Two of these upright parts guide an acetal carriage that lifts vials inside the nose of a sample tray's arm, so 6,000 are needed a year. Each hangs from a cast aluminium shelf with a 3 mm reamed hole 9 mm deep; measured down from the shelf's underside, the carriage's lower face travels from 12.5 to 52.5 mm and must be stopped there, and the arm's open underside at 55 mm may not be passed. The carriage slides on a 4.0 mm bore at one place and a 4.1 mm bore at the other, and the turn drive can push the held vial sideways with 5.9 N, 64 mm below the shelf, in a room where the tray is wiped with 70% ethanol.

The job is a straight, smooth slide hung from one end. I turn the pin from 303 stainless, which machines easily and withstands the ethanol, and grind it to 3.94 mm, for 0.06 mm of play in the closer bore.

A 9 mm stub of 3.01 mm is pressed into the shelf's hole until the shoulder seats. The shoulder sets the pin's height, and only the stub is a press fit, so the sliding length needs no tight tolerance against the casting. The press is light, with the 0.01 mm of interference that is usual at this size: it stretches the cast hole by about 0.3%, so the aluminium yields only next to the hole. An interference of 0.03 mm would stretch the hole by nearly 1%, about four times what the aluminium takes before it yields, and could split the casting. The stub is also the weakest section. If one pin took the whole side push, it would see 5.9 × 64 = 378 N·mm on 2.7 mm³, or 140 MPa, which 303 still carries.

A groove for a 3.2 mm E-clip starts 52.5 mm below the shoulder, so the clip stops the carriage at the end of its travel. Groove and end land take another 2.15 mm, which keeps the tip just inside the arm's underside. Chamfers at both ends help assembly.

The model, in build123d:

```python
"""Guide pin. Only the stub is pressed, from below, until the shoulder seats.
z = 0 is the free lower tip and z runs up; the shoulder, at z = 54.65, meets the shelf's underside."""

from build123d import *

TIGHT = 0.01
SHELF_Z = 55
GROOVE_D = 3.2
GROOVE_W = 0.65
ROD_END = 1.5
LIFT = 40
PIN_D, PIN_PLAY, STUB_D, STUB_L = 4, 0.06, 3, 9
CARRIAGE_Z = 48
CARRIAGE_H = 5.5
PIN_L = SHELF_Z - CARRIAGE_Z + CARRIAGE_H + LIFT + GROOVE_W + ROD_END
UP = (Align.CENTER, Align.CENTER, Align.MIN)


def revolved(*points):
    """A round body about z from its (radius, height) outline."""
    with BuildPart() as p:
        with BuildSketch(Plane.XZ):
            Polygon(*points, align=None)
        revolve(axis=Axis.Z)
    return p.part


def ring(bore, d, height):
    return revolved((bore / 2, 0), (d / 2, 0), (d / 2, height), (bore / 2, height))


with BuildPart() as p:
    Cylinder((PIN_D - PIN_PLAY) / 2, PIN_L, align=UP)
    Cylinder((STUB_D + TIGHT) / 2, PIN_L + STUB_L, align=UP)
    chamfer([e for e in p.edges().filter_by(GeomType.CIRCLE) if abs(e.center().Z - PIN_L) > 1], 0.3)
    add(Pos(0, 0, ROD_END) * ring(GROOVE_D, PIN_D, GROOVE_W), mode=Mode.SUBTRACT)

result = p.part
```
